- The link between shoulder and elbow of a welding robot, carried on one side only. The two axes are parallel, 540 mm apart.
- Datum: the plane of both reducers' output faces; outward is away from them.
- Shoulder output: 135 mm across, twelve M10 on a 108 circle, an 8 mm pin on the same circle. Elbow output: 94 across, nine M8 on 68, a 6 mm pin.
- The shoulder housing ends 25 mm inward of the datum; its reducer's flange is 190 across. The elbow housing ends 4 mm inward of the datum, in a rim 146 across.
- A 29 mm conduit runs along the link, protected from spatter.
- Stop blocks seat 2 mm outward of the datum: at radii 120 to 160 round the shoulder, and 97 to 124 round the elbow.
- Load: 45 kg hangs on the elbow axis and adds 190 N m about it; ramps of 4.5 rad/s².
- Grease stands behind both outputs. Under the heads of each output's screws lies a steel disc 4.76 mm thick, 132 across at the shoulder and 90 at the elbow, which also shuts the grease in. Sheet caps, 200 and 152 across, close the hubs. 120 a year.

At the shoulder the load makes 45 × 9.81 × 0.54 + 190 = 428 N m at rest. Its centre lies 190 / (45 × 9.81) = 0.43 m past the elbow, so with the arm stretched a ramp adds at least 45 × 0.97² × 4.5 = 191 N m. That makes 619 N m, and the link's own weight adds to that. It should be light and stiff, and the conduit wants a covered way, so I make it a hollow beam. A sand casting in A356 with one core gives beam, tunnel and both hubs in a single piece, at a pattern cost that 120 a year can bear.

The walls are 7 mm. The tunnel opens above both hubs to let the conduit out, and there the closed section ends. So the side walls thicken to 16 mm toward the mouths and run out with a 40 mm radius. I estimate 35 MPa of amplitude there, to be tested.

The webs under the output screws are 20 and 18 mm thick. Each has an O-ring groove in both faces to hold the grease. A skirt on the shoulder hub reaches back round the reducer and stops 2 mm short of the housing. All seats are milled from two sides.

CAD program (CadQuery, mm):

```python
"""Upper arm. The shoulder axis is y, and the elbow axis lies at z = 540. The brief's datum is the plane y = 112; outward is +y."""

import math
import cadquery as cq

PITCH = {4: 0.7, 8: 1.25, 10: 1.5}
TAP_DRILL = {4: 3.3, 8: 6.8, 10: 8.5}
CLEARANCE = {8: 9, 10: 11}


def ring(pcd, count, start=0.0):
    return [(pcd / 2 * math.cos(a), pcd / 2 * math.sin(a)) for a in (math.radians(start + 360 * k / count) for k in range(count))]


def seat(y, z, way=1):
    """A plane across y that faces outward (way 1) or inward (-1)."""
    return cq.Plane((0, y, z), (1, 0, 0), (0, way, 0))


UPPER_ARM_L = 540
STOCK = 3  # machining allowance of the castings
DRAFT = math.tan(math.radians(1.2))
LEAD = 0.5
MARK_W, MARK_DEPTH = 3.175, 2  # at the zero of an axis, a blade enters a slot in each of its two links
GROOVE_W, GROOVE_DEPTH = 3.175, 2
J2_OUTPUT_D, J3_OUTPUT_D = 135, 94
DRUM_R = 115
J2_FLANGE_ROOM = 194
ARM_FACE, ARM_INNER, ARM_OUTER, ARM_CROWN, ARM_WALL = 112, 115, 152, 202, 7
HUB_R, HUB_SKIRT, HUB_WELL, HUB_WEB, SKIRT_BORE = 104, 89, 166, 20, 180
HEAD_R, HEAD_WELL, HEAD_WEB, PILOT_DEPTH = 79, 120, 18, 2
J2_OUTPUT, J3_OUTPUT = seat(ARM_FACE, 0), seat(ARM_FACE, UPPER_ARM_L)
DISC_T = 4.76
WEB_RING = (48, 2.5)  # in both faces of each web
J2_MARK, J3_MARK = (J2_FLANGE_ROOM / 2 - 2, DRUM_R + 2), (64, HEAD_R + 2)
DIMPLE_D, TOOLING_D, TOOLING_HOLES = 44, 6.6, ring(26, 6)  # in the middle of each web
CAP_T = 1.9
# tapped holes: size, length and grip of the screws, points
HUB_CAP_SCREWS, HEAD_CAP_SCREWS = (4, 10, CAP_T, ring(186, 4, 45)), (4, 10, CAP_T, ring(139, 4, 45))
BEAM = ((40, 94), (115, 90), (190, 82), (300, 80), (430, 78), (524, 75.5))  # along the arm, half its width
TUNNEL, TUNNEL_ROOT = (114, 446), 40  # its mouths, and the radius with which their sides run out toward the hubs
MOUTH_WALL, MOUTH_L = 16, 20  # the side walls thicken toward both mouths
STOP_R = (120, 160)
STOP_SEAT_Y = 114
STOP_SCREWS = (10, 25, 10, [ring(276, 1, 90 + a)[0] for a in (-10, 10)])
STOP_PINS = [ring(292, 1, 90 + a)[0] for a in (-21, 21)]
ELBOW_STOP_R = (97, 124)
ELBOW_STOP_SCREWS = (8, 16, 5, [ring(220, 1, a - 90)[0] for a in (2, 17, 32)])
STOP_SEAT, ELBOW_STOP_SEAT = seat(STOP_SEAT_Y, 0, -1), seat(STOP_SEAT_Y, UPPER_ARM_L, -1)
HUB_CAP_SEAT, HEAD_CAP_SEAT = seat(ARM_OUTER, 0), seat(ARM_OUTER, UPPER_ARM_L)
ARM_PARTING = ARM_OUTER - 8


def outline(on, points):
    """A closed wire through (x, y), or (x, y, r) for a round corner."""
    corners = []
    for before, here, after in zip(points[-1:] + points[:-1], points, points[1:] + points[:1]):
        p = cq.Vector(*here[:2])
        if len(here) == 2:
            corners.append((p,))
            continue
        u, v = (cq.Vector(*before[:2]) - p).normalized(), (cq.Vector(*after[:2]) - p).normalized()
        half = u.getAngle(v) / 2
        leg = here[2] / math.tan(half)
        corners.append((p + u * leg, p + (u + v).normalized() * (here[2] * (1 / math.sin(half) - 1)), p + v * leg))
    wire = on.moveTo(corners[-1][-1].x, corners[-1][-1].y)
    for start, *arc in corners:
        wire = wire.lineTo(start.x, start.y)
        if arc:
            wire = wire.threePointArc(*arc)
    return wire.close()


def turned(profile, z):
    """A solid of revolution about the axis along y at z, from (radius, y), or (radius, y, corner radius)."""
    return outline(cq.Workplane("XY", origin=(0, 0, z)), profile).revolve(360, (0, 0, 0), (0, 1, 0))


def rod(on, d, z0, z1, points=((0, 0),)):
    return cq.Workplane(on).workplane(offset=z0).pushPoints(points).circle(d / 2).extrude(z1 - z0)


def tap(on, size, length, grip, points):
    """Tapped holes below a seat, blind with the drill's point."""
    r, core = size / 2, TAP_DRILL[size] / 2
    thread = math.ceil(2 * (length - grip) + 3 * PITCH[size]) / 2
    drilled = math.ceil(thread + 1.5 * PITCH[size])
    profile = [(0, 0), (r, 0), (r, -thread), (core, -thread), (core, -drilled), (0, -drilled - 0.6 * core)]
    hole = cq.Workplane("XZ").polyline(profile).close().revolve(360, (0, 0, 0), (0, 1, 0)).val()
    return cq.Workplane(on).pushPoints(points).eachpoint(lambda loc: hole.moved(loc), useLocalCoordinates=True)


def sector(on, radii, span, corner):
    """A curved strip; its angles count from +y toward -x."""
    ends = [
        (r, math.radians(90 + a) + way * math.asin(corner / r))
        for r, a, way in (
            (radii[1] - corner, span[0], 1),
            (radii[1] - corner, span[1], -1),
            (radii[0] + corner, span[1], -1),
            (radii[0] + corner, span[0], 1),
        )
    ]
    polar = lambda r, a: cq.Vector(r * math.cos(a), r * math.sin(a))
    a0, a1 = (math.radians(90 + a) for a in span)
    centres = [polar(*e) for e in ends]
    rims = [polar(r, e[1]) for r, e in zip((radii[1], radii[1], radii[0], radii[0]), ends)]
    sides = (a0 - math.pi / 2, a1 + math.pi / 2, a1 + math.pi / 2, a0 - math.pi / 2)
    flanks = [c + polar(corner, a) for c, a in zip(centres, sides)]
    middles = [c + (p + q - c * 2).normalized() * corner for c, p, q in zip(centres, rims, flanks)]
    return (
        on.moveTo(flanks[0].x, flanks[0].y)
        .threePointArc(middles[0], rims[0])
        .threePointArc(polar(radii[1], (a0 + a1) / 2), rims[1])
        .threePointArc(middles[1], flanks[1])
        .lineTo(flanks[2].x, flanks[2].y)
        .threePointArc(middles[2], rims[2])
        .threePointArc(polar(radii[0], (a0 + a1) / 2), rims[3])
        .threePointArc(middles[3], flanks[3])
        .close()
    )


def section(z, half, y0, y1, slope):
    """The outline across the arm at z, y0 to y1 high. Both halves lean in by slope, the draft, from the parting."""
    edges = []
    for high, power in ((y1 - ARM_PARTING, 3.2), (y0 - ARM_PARTING, 7)):
        lean = min(slope * abs(high), 0.6 * half)
        fine = []
        for k in range(401):
            t = k * math.pi / 400
            rise = abs(math.sin(t)) ** (2 / power) if 0 < k < 400 else 0
            x = (half - lean * rise) * math.copysign(abs(math.cos(t)) ** (2 / power), math.cos(t))
            fine.append(cq.Vector(x, ARM_PARTING + high * rise, z))
        run = [0.0]
        for a, b in zip(fine, fine[1:]):
            run.append(run[-1] + (b - a).Length)
        points = [fine[0]]
        for k in range(1, 12):
            s = run[-1] * k / 12
            i = sum(r <= s for r in run) - 1
            points.append(fine[i] + (fine[i + 1] - fine[i]) * ((s - run[i]) / (run[i + 1] - run[i])))
        points.append(fine[-1])
        ways = [cq.Vector(-lean, way * high, 0).normalized() * (run[-1] / 12) for way in (1, -1)]
        edges.append(cq.Edge.makeSpline(points, tangents=ways, parameters=list(range(13)), scale=False))
    return cq.Wire.assembleEdges(edges)


def even(rows):
    """Rows at even steps, on curves that pass through the given ones and never overshoot them."""
    steps = [math.dist(a, b) for a, b in zip(rows, rows[1:])]
    rates = [[(v - u) / h for u, v in zip(a, b)] for a, b, h in zip(rows, rows[1:], steps)]
    slopes = [
        rates[0],
        *([2 * p * q / (p + q) if p * q > 0 else 0 for p, q in zip(a, b)] for a, b in zip(rates, rates[1:])),
        rates[-1],
    ]
    out, count = [], min(max(round(sum(steps) / 15), 20), 40)
    for i in range(count):
        s, k = i * sum(steps) / (count - 1), 0
        while k < len(steps) - 1 and s > steps[k]:
            s, k = s - steps[k], k + 1
        t, h = s / steps[k], steps[k]
        out.append([
            (1 + 2 * t) * (1 - t) ** 2 * a + t * (1 - t) ** 2 * h * p + t * t * (3 - 2 * t) * b + t * t * (t - 1) * h * q
            for a, b, p, q in zip(rows[k], rows[k + 1], slopes[k], slopes[k + 1])
        ])
    return out


def beam(wall=0.0):
    """The smooth beam between the hubs. With wall: the room inside it."""
    side = lambda z: MOUTH_WALL if wall and not TUNNEL[0] + MOUTH_L < z < TUNNEL[1] - MOUTH_L else wall
    rows = even([(z, a - side(z)) for z, a in BEAM])
    wires = []
    for k, (z, half) in enumerate(rows):
        a, b = rows[max(k - 1, 0)], rows[min(k + 1, len(rows) - 1)]
        steep = min(math.hypot(1, (b[1] - a[1]) / (b[0] - a[0])), 4)
        wires.append(section(z, half, ARM_INNER + wall, ARM_CROWN - wall, 2.5 * DRAFT * steep))
    return cq.Workplane(obj=cq.Solid.makeLoft(wires))


def arm_hub(radius, inner, well, web, z):
    outer, lean = ARM_OUTER + STOCK, (ARM_PARTING - inner) * DRAFT
    barrel = turned([(0, inner), (radius - lean, inner, 4), (radius, ARM_PARTING), (radius - 0.3, outer, 4), (0, outer)], z)
    floor = ARM_FACE + web + STOCK
    dimple = [(0, floor - 5), (DIMPLE_D / 2 - 3, floor - 5, 3), (DIMPLE_D / 2, floor, 3)]
    return barrel, turned([*dimple, (well / 2 - 1, floor, 6), (well / 2, outer), (0, outer)], z)


def upper_arm_form():
    arm = beam()

    # What the beam's crown leaves free over both hubs.
    flat, rake = ARM_OUTER + 2, 22
    for z, way in ((TUNNEL[0], -1), (TUNNEL[1], 1)):
        side = [(flat, z + 200 * way), (flat, z, TUNNEL_ROOT), (ARM_CROWN + 5, z - rake * way), (ARM_CROWN + 5, z + 200 * way)]
        arm = arm.cut(outline(cq.Workplane("YZ"), side).extrude(120, both=True))

    skirt_floor = ARM_FACE - PILOT_DEPTH - STOCK
    hub, hub_well = arm_hub(HUB_R, HUB_SKIRT - STOCK, HUB_WELL, HUB_WEB, 0)
    head, head_well = arm_hub(HEAD_R, skirt_floor, HEAD_WELL, HEAD_WEB, UPPER_ARM_L)
    arm = arm.union(hub).union(head)

    for radii, span, z in ((STOP_R, (-26, 26), 0), (ELBOW_STOP_R, (172, 219), UPPER_ARM_L)):
        root = cq.Workplane("XZ", origin=(0, STOP_SEAT_Y + 12, z))
        tip = cq.Workplane("XZ", origin=(0, STOP_SEAT_Y - STOCK + 1, z))
        wires = [
            sector(root, (radii[0] - 26, radii[1] + 2), span, 6).val(),
            sector(tip, (radii[0] - 26, radii[1] + 1), (span[0] + 0.4, span[1] - 0.4), 6).val(),
        ]
        arm = arm.union(cq.Workplane(obj=cq.Solid.makeLoft(wires, True)))

    arm = arm.cut(turned([(0, HUB_SKIRT - 5), (SKIRT_BORE / 2, HUB_SKIRT - 5), (SKIRT_BORE / 2 - 1, skirt_floor, 3), (0, skirt_floor)], 0))
    arm = arm.cut(hub_well).cut(head_well)
    for z in (0, UPPER_ARM_L):
        arm = arm.cut(turned([(0, ARM_FACE - 8), (DIMPLE_D / 2 + 1, ARM_FACE - 8), (DIMPLE_D / 2 - 3, ARM_FACE + 5, 3), (0, ARM_FACE + 5)], z))
    return arm


def upper_arm_core():
    """The tunnel for the conduit, open above both hubs"""
    sill, pad = ARM_OUTER + STOCK + 1, STOP_SEAT_Y + 24
    side = [
        (sill, 60),
        (sill, TUNNEL[0] + 6, 8),
        (pad, TUNNEL[0] + 6, 8),
        (pad, STOP_R[1] + 6, 8),
        (100, STOP_R[1] + 50),
        (100, TUNNEL[1] - 70),
        (pad - 4, TUNNEL[1] - 34, 8),
        (pad - 4, TUNNEL[1] - 4, 8),
        (sill, TUNNEL[1] - 4, 8),
        (sill, 500),
        (ARM_CROWN + 14, 500),
        (ARM_CROWN + 14, 60),
    ]
    return beam(ARM_WALL).intersect(outline(cq.Workplane("YZ"), side).extrude(120, both=True))


arm = upper_arm_form().cut(upper_arm_core())
arm = arm.cut(rod(J2_OUTPUT, 2 * HUB_R + 6, -40, HUB_SKIRT - ARM_FACE))
arm = arm.cut(rod(J2_OUTPUT, J2_FLANGE_ROOM, -30, -PILOT_DEPTH - 7))

# plane, z, web, output, room, well, screw size and points, pin diameter, reach and points
hubs = (
    (J2_OUTPUT, 0, HUB_WEB, J2_OUTPUT_D, SKIRT_BORE - 10, HUB_WELL, 10, ring(108, 12), 8, 10, ring(108, 1, 15)),
    (J3_OUTPUT, UPPER_ARM_L, HEAD_WEB, J3_OUTPUT_D, 2 * HEAD_R + 6, HEAD_WELL, 8, ring(68, 9), 6, 8, ring(68, 1, 20)),
)
for on, z, web, output, room, well, size, screws, pin_d, reach, pin in hubs:
    arm = arm.cut(rod(on, room, -12, -PILOT_DEPTH))
    mouth = ARM_FACE - PILOT_DEPTH
    arm = arm.cut(turned([(0, ARM_FACE), (output / 2, ARM_FACE), (output / 2, mouth + LEAD), (output / 2 + LEAD, mouth), (0, mouth)], z))
    arm = arm.cut(rod(on, well - 20, web, web + 10))
    arm = arm.cut(rod(on, CLEARANCE[size], -PILOT_DEPTH, web + DISC_T, screws))
    arm = arm.cut(rod(on, pin_d, -reach - 1, reach + 1, pin))
    arm = arm.cut(rod(on, TOOLING_D, 0, web, TOOLING_HOLES))  # between the two O-rings
    for floor in (0, web - GROOVE_DEPTH):
        groove = (
            cq.Workplane(on)
            .workplane(offset=floor)
            .circle((sum(WEB_RING) + GROOVE_W) / 2)
            .circle((sum(WEB_RING) - GROOVE_W) / 2)
            .extrude(GROOVE_DEPTH)
        )
        arm = arm.cut(groove)

# zero marks, slots along a radius
r0, r1 = J2_MARK
arm = arm.cut(
    cq.Workplane("XZ", origin=(-(r0 + r1) / 2, HUB_SKIRT, 0))
    .slot2D(r1 - r0 + MARK_W, MARK_W)
    .extrude(-MARK_DEPTH)
)
r0, r1 = J3_MARK
arm = arm.cut(
    cq.Workplane("XZ", origin=(0, ARM_FACE - PILOT_DEPTH, UPPER_ARM_L + (r0 + r1) / 2))
    .slot2D(r1 - r0 + MARK_W, MARK_W, 90)
    .extrude(-MARK_DEPTH)
)

for on, d, screws in ((HUB_CAP_SEAT, 2 * HUB_R + 2, HUB_CAP_SCREWS), (HEAD_CAP_SEAT, 2 * HEAD_R + 2, HEAD_CAP_SCREWS)):
    arm = arm.cut(rod(on, d, 0, 10))
    arm = arm.cut(tap(on, *screws))

# The machined places of both stop blocks.
arm = arm.cut(sector(cq.Workplane(STOP_SEAT), (STOP_R[0] - 4, STOP_R[1] + 6), (-34, 34), 10).extrude(6))
arm = arm.cut(sector(cq.Workplane(ELBOW_STOP_SEAT), (ELBOW_STOP_R[0] - 4, ELBOW_STOP_R[1] + 6), (164, 228), 10).extrude(6))

# Where the casting's gate is milled off the hub.
gate_land = (
    cq.Workplane("XY")
    .box(70, ARM_OUTER - HUB_SKIRT, 21)
    .edges("|Y")
    .fillet(10)
    .translate((0, (ARM_OUTER + HUB_SKIRT) / 2, -HUB_R - 8.5))
)
arm = arm.cut(gate_land)

arm = arm.cut(tap(STOP_SEAT, *STOP_SCREWS))
arm = arm.cut(rod(STOP_SEAT, 6, -13, 13, STOP_PINS))
arm = arm.cut(tap(ELBOW_STOP_SEAT, *ELBOW_STOP_SCREWS))

result = arm
```
